- Ties the tops of a rack's two side plates and houses two folding carrying handles.
- Datum: middle of its top face, which is level with the plates' tops. The plates' inner faces are 263 mm apart.
- Each plate offers two M3 screws, 52.5 mm either side of the middle and 5 mm below the top. They reach 6.7 mm past the plate.
- Each handle is 95 mm wide, 8 mm thick and reaches 57 mm from its axis. It needs about 2 mm of float at each side.
- The handles turn on 3 mm rods cut to suit, with a 3.15 mm knurl at one end. The axes run parallel to the plates, 20 mm either side of the middle and 5 mm below the top. Folded outward, the handles must lie below the top.
- The uppermost frame passes 21.4 mm below the top.
- Lifting load: 240 N upward, shared by the rods.
- Water drops, alcohol wipes; 3,000 a year.

A channel does both jobs: its floor carries the folded handles and its walls hold the rods. The section is constant, so it is extruded in aluminium 6063, milled to length and anodised.

The inside is 99 mm wide, the handle plus 2 mm a side. Walls of 6 mm leave 1.5 mm of metal on each side of an M3 thread in their ends, and bring the width to 111 mm. The channel is 9.5 mm deep over a 3 mm floor. That puts the floor 4.5 mm below the rod axis, so an 8 mm handle turns clear of it by 0.5 mm. The total height of 12.5 mm stays 8.9 mm above the top frame.

At the rod holes, 120 N × 111.5 mm on 370 mm³ gives 36 MPa, which is low for this alloy.

The four rod holes are alike, 3.05 mm with a countersunk lead-in, so a rod slips through from either side and only its knurl bites. Threads are 10 mm deep for screws that enter 6.7 mm.

The model, in OpenSCAD:

```openscad
// Bridge.

$fn = 96;

WIDTH = 288;
PLATE = 12.5;
SPAN = WIDTH - 2 * PLATE;
BRIDGE_W = 111;
BRIDGE_H = 12.5;
BRIDGE_WALL = 6;
BRIDGE_FLOOR = 3;
BRIDGE_SCREW_X = (BRIDGE_W - BRIDGE_WALL) / 2;
BRIDGE_HOLE_DOWN = 5;
ROD_Y = 20;
ROD_BORE = 3.05;  // a rod slips through both walls, from either side
ROD_SINK = 3.6;
THREAD = 3;
TAP_DRILL = 2.5;
TAP_DEPTH = 10;
DRILL_DEPTH = 12;
eps = 0.01;

// Both ends of a piece that lies along y, looking outward.
module end_faces(length) {
    for (turn = [0, 180])
        rotate([90, 0, turn])
            translate([0, 0, length / 2])
                children();
}

// Countersunk hole through a wall, down from z = 0.
module rod_hole() {
    sink = (ROD_SINK - ROD_BORE) / 2;
    translate([0, 0, -BRIDGE_WALL - eps])
        cylinder(d = ROD_BORE, h = BRIDGE_WALL + 2 * eps);
    translate([0, 0, -sink])
        cylinder(r1 = ROD_BORE / 2, r2 = ROD_SINK / 2 + eps, h = sink + eps);
}

// Threaded hole with its tap drill's run-out, down from z = 0.
module screw_hole() {
    translate([0, 0, -DRILL_DEPTH])
        cylinder(d = TAP_DRILL, h = DRILL_DEPTH);
    translate([0, 0, -TAP_DEPTH])
        cylinder(d = THREAD, h = TAP_DEPTH + eps);
}

module bridge() {
    difference() {
        translate([-BRIDGE_W / 2, -SPAN / 2, -BRIDGE_H])
            cube([BRIDGE_W, SPAN, BRIDGE_H]);
        translate([-BRIDGE_W / 2 + BRIDGE_WALL, -SPAN / 2 - eps, -BRIDGE_H + BRIDGE_FLOOR])
            cube([BRIDGE_W - 2 * BRIDGE_WALL, SPAN + 2 * eps, BRIDGE_H - BRIDGE_FLOOR + eps]);

        for (s = [-1, 1], y = [-ROD_Y, ROD_Y])
            translate([s * BRIDGE_W / 2, y, -BRIDGE_HOLE_DOWN])
                rotate([0, 90 * s, 0])
                    rod_hole();

        end_faces(SPAN)
            for (s = [-1, 1])
                translate([s * BRIDGE_SCREW_X, -BRIDGE_HOLE_DOWN, 0])
                    screw_hole();
    }
}

bridge();
```
